A glass code disc has to turn with a motor shaft, run true and keep its angle. This piece joins the two.

From the shaft's shoulder, whose face is 8.4 mm across:
- Shaft end: 5.98 mm thick, 11 mm long, with a flat 0.5 mm deep and 6 mm long, centred at 4 mm.
- Disc: 35 mm across, 1 mm thick, bore 12.2 mm with a flat 5.3 mm from its centre. Its underside must lie at 10 mm, within 0.02 mm. It is centred by eye under a microscope and then bonded.
- The disc's flat must line up with the shaft's flat.
- A lamp housing leaves a radius of 8.8 mm free; a circuit board lies at 14.5 mm.
- Speed up to 4,000 rpm both ways, with quick reversals, at 80 °C.
- The piece must come off for service with hand tools, reached from the side.
- 6,000 a year.

Disc seat, bore and pilot have to run true to each other, so they are turned in one chucking. Free-cutting brass makes that quick.

The body is 16 mm across, which leaves 0.8 mm to the lamp housing. It is 10 mm long, within 0.02 mm, from the end that meets the shaft's shoulder to the disc's seat, so the disc's height needs no setting. The bore is 6 H7.

A 12 mm pilot, 2 mm long, enters the disc with 0.1 mm all round. That is the room for centring the pattern before the bond sets. A flat 0.8 mm deep on the pilot clocks the disc.

Two M3 set screws stand 90° apart, 4 mm from the shoulder. The first is in line with the pilot's flat and presses on the shaft's flat, which fixes the angle. The second pushes the hub against the shaft from another side. The 5 mm wall gives both a full thread.

The part in build123d (millimetres):

```python
"""Encoder hub."""

from build123d import *

EDGE = 0.3
STUB_D = 6
HUB_D = 16
HUB_L = 10
HUB_PILOT_D = 12
HUB_PILOT_L = 2
SET_SCREW_Z = 4
HUB_FLAT = 0.8


def outline(points, plane=Plane.XZ):
    """A closed sketch through (u, v) or (u, v, corner radius); on XZ it is a half section to revolve."""
    with BuildSketch(plane) as sketch:
        with BuildLine():
            Polyline(*[p[:2] for p in points], close=True)
        make_face()
        for u, v, radius in (p for p in points if len(p) == 3):
            fillet(sketch.vertices().sort_by_distance((u, v, 0))[0], radius)
    return sketch.sketch


bore, pilot, end = STUB_D / 2, HUB_PILOT_D / 2, HUB_L + HUB_PILOT_L
with BuildPart() as hub:
    revolve(outline([(bore, EDGE), (bore + EDGE, 0), (HUB_D / 2 - EDGE, 0), (HUB_D / 2, EDGE), (HUB_D / 2, HUB_L), (pilot, HUB_L),
                     (pilot, end - EDGE), (pilot - EDGE, end), (bore, end)]), Axis.Z)
    with Locations((0, 0, SET_SCREW_Z)), PolarLocations(HUB_D / 2, 2, 0, 180), Locations(Rot(0, 90, 0)):
        Hole(3 / 2, HUB_D / 2 - 1.5)
    # the flat that clocks the disc, in line with the first set screw
    with Locations((pilot - HUB_FLAT, 0, HUB_L)):
        Box(HUB_D, HUB_D, HUB_PILOT_L, align=(Align.MIN, Align.CENTER, Align.MIN), mode=Mode.SUBTRACT)

result = hub.part
```
